- Holds a wearer's left thigh to a powered leg frame on its outer side.
- Datum: the thigh's axis, level with the frame's post. 0° points outward, forward is negative.
- Thigh with its soft lining: a cone 138 mm across at the datum, widening upward by 6° a side.
- Post: end face 36 × 44, 88 mm outward and 39 mm ahead of the axis. Four M5 screws pass into it, 24 apart fore-aft and 32 in height.
- A 50 mm strap closes the loop at height −8. Its buckle has two 4 mm rivets, 68 apart in height, at −90°; its fixed end has two, 28 apart, at 38°.
- Load: 310 N fore-aft.
- Room: from −60 up to 75 in front, where the lap folds in sitting, and to 105 outside.
- The leg must enter from behind and inside. Skin and clothes touch it.
- Two a year.

A tapered shell with a thick boss on one side would need a mould or much milling. At two a year it is printed in PA12, then sanded and painted.

The shell is 5 mm thick, 8 mm round the boss, and runs from −106° to 48°. It covers the front and outside and leaves the rest to the strap, so the leg can swing in. Its top edge slopes 15°, low over the lap and higher outside.

A 40 × 50 mm boss bridges from the cone to the post. The screws go in from the thigh's side through 10.5 mm wells and clamp a 7 mm floor, so no head stands against the leg. Rivet heads are sunk in the same way, behind a 3 mm wall.

The front wing is the weak section. It is 122 mm high, but the boss is only 50. With a 5 mm shell right up to the boss, and the load 40 mm from it, the wing would see 310 × 40/(50 × 5²/6) = 60 MPa, and printed PA12 stands about 48. So a flange 100 mm high surrounds the boss and thickens the shell outward to 8 mm. At the boss's front edge that gives 310 × 40/(50 × 8²/6) = 23 MPa. The flange reaches 5 mm ahead of the boss. It is four times as stiff as the wing and holds it over the whole 100 mm, so the 5 mm shell in front of it sees 310 × 35/(100 × 5²/6) = 26 MPa, just over half of what PA12 stands. The flange can't reach further: the hook tape for the strap's tail is glued to the shell from 7 mm ahead of the boss.

CAD program (CadQuery, mm):

```python
"""Left thigh cuff."""

import math
import cadquery as cq

POST_W = 36
POST_H = 44
POST_FLOOR = 7
POST_SCREWS = [(x, y) for x in (-12, 12) for y in (-16, 16)]
SHELL_T = 5
RIVET_D = 4
RIVET_HEAD = 9
RIVET_WALL = 3
THIGH_CUFF = dict(r=74, taper=6, inward=88, behind=39, top=68, rise=15, bottom=-54, strap=-8, front=-106, buckle=-90)
CUFF_TO = 48
CUFF_RIVET_AT = 38
CUFF_RIVET_APART = 28
BUCKLE_FOOT = 34
FLANGE_H, FLANGE_FROM, FLANGE_TO, FLANGE_HALF = 3, -57, -11, 50  # round the boss, out of the shell; the strap's hook tape starts at -58.3 degrees


def polar(r, angle):
    return r * math.cos(math.radians(angle)), r * math.sin(math.radians(angle))


def half_section(size, along, over):
    """(radius, z) of a point up the taper and above the shell's outer face."""
    c, s = polar(1, size["taper"])
    return size["r"] + along * s + over * c, along * c - over * s


def on_cuff(size, angle, z):
    """On a shell's outer face: X round the limb, Y up the taper, Z out of the shell."""
    c, s = polar(1, size["taper"])
    x, y = polar(size["r"] + z * math.tan(math.radians(size["taper"])), angle)
    return cq.Plane(origin=(x, y, z), xDir=(*polar(1, angle + 90), 0), normal=(*polar(c, angle), -s))


def rivet_holes(body, plane, apart):
    """Through a wall from its outside, with the rivet's head sunk in its inside."""
    places = [(0, -apart / 2), (0, apart / 2)]
    shanks = cq.Workplane(plane).pushPoints(places).circle((RIVET_D + 0.2) / 2).extrude(-RIVET_WALL)
    heads = (
        cq.Workplane(plane)
        .workplane(offset=-RIVET_WALL)
        .pushPoints(places)
        .circle((RIVET_HEAD + 1) / 2)
        .extrude(-4)
    )
    return body.cut(shanks).cut(heads)


def cuff_layer(size, under, over, start, end, low, high, corner, rise=0):
    """Part of a cone between two heights above the shell's outer face, two angles round the limb and two places up the taper."""
    top = high + size["r"] * bool(rise)
    section = [half_section(size, *p) for p in [(low, under), (low, over), (top, over), (top, under)]]
    layer = (
        cq.Workplane("XZ")
        .polyline(section)
        .close()
        .revolve(end - start, (0, 0, 0), (0, 1, 0))
        .rotate((0, 0, 0), (0, 0, 1), start)
    )
    if rise:
        c, s = polar(1, rise)
        slope = cq.Plane(origin=(0, 0, high), xDir=(c, 0, s), normal=(-s, 0, c))
        layer = layer.cut(cq.Workplane(slope).rect(500, 500).extrude(250))
    corners = sorted(layer.edges().vals(), key=lambda e: e.Length())[:4]
    return layer.newObject(corners).fillet(corner)


def cuff_shell(size):
    inward, behind, deep = size["inward"], size["behind"], size["inward"] - size["r"] / 2
    wing = cuff_layer(size, -SHELL_T, 0, size["front"], CUFF_TO, size["bottom"], size["top"], 10, size["rise"])
    # it holds the wing over twice the boss's height
    wing = wing.union(
        cuff_layer(size, -SHELL_T / 2, FLANGE_H, FLANGE_FROM, FLANGE_TO, -FLANGE_HALF, FLANGE_HALF, 10)
    )

    (r0, z0), (r1, z1) = [half_section(size, along, -SHELL_T / 2) for along in (size["bottom"], size["top"])]
    cone = (
        cq.Workplane("XZ")
        .polyline([(0, z0), (r0, z0), (r1, z1), (0, z1)])
        .close()
        .revolve(360, (0, 0, 0), (0, 1, 0))
        .rotate((0, 0, 0), (0, 0, 1), 180)
    )

    boss = cq.Workplane("YZ", origin=(inward - deep, -behind, 0))
    shell = (
        boss.rect(POST_W + 4, POST_H + 6)
        .extrude(deep)
        .edges("|X")
        .fillet(8)
        .cut(cone)
        .union(wing)
        .cut(boss.pushPoints(POST_SCREWS).circle(5.5 / 2).extrude(deep))
        .cut(boss.pushPoints(POST_SCREWS).circle(10.5 / 2).extrude(deep - POST_FLOOR))
    )
    shell = rivet_holes(shell, on_cuff(size, size["buckle"], size["strap"]), 2 * BUCKLE_FOOT)
    return rivet_holes(shell, on_cuff(size, CUFF_RIVET_AT, size["strap"]), CUFF_RIVET_APART)


result = cuff_shell(THIGH_CUFF)
```
